Cover for the mouthpiece cup of a telephone handset. It carries the speaking horn, which users aim to suit their face, so it must turn to any angle and then stay put.

Everything is centred on the cup's axis.
- Seat: the transmitter's flat rim, 52 to 65.2 mm across.
- Clamp: a screwed ring, M66 x 0.5, with a flat lip 62 mm across inside, comes down on the cover's edge.
- Horn neck: brass, with a spigot 14 mm across and a shoulder 26 mm across that sits on the outer face. The neck's own bore carries the sound.

A hand aiming the horn pushes with about 10 N, 44 mm from the axis; the clamped cover must resist that. Visible, nickel-bright, indoors. 2,000 a year.

To turn freely the cover must be round, with no key or notch, so it is a plain disc held only by friction.

It is 65.2 mm across. That passes the ring's thread and leaves 1.6 mm under the lip all round. The aiming hand applies 10 × 44 = 440 N·mm, or about 14 N at the clamped edge. At a friction of 0.2 the ring has to press with 70 N, which a hand-tightened thread gives.

Brass sheet 1.21 mm thick suits a flat part that is soldered to a brass neck. The central hole is 14.1 mm, which leaves 0.05 mm all round the spigot for solder. The disc is cut from sheet without a die and tumbled to take off the burr, since a burr would tilt it on its seat. It is plated after soldering, so that the heat does not spoil the nickel.

The model, in OpenSCAD:

```openscad
// Mouth plate.

$fn = 256;

FLANGE_R = 32.6;
COVER_T = 1.21;

outer = 2 * FLANGE_R;
bore = 14.1;
length = COVER_T;

eps = 0.01;

difference() {
    cylinder(d = outer, h = length);
    translate([0, 0, -eps])
        cylinder(d = bore, h = length + 2 * eps);
}
```
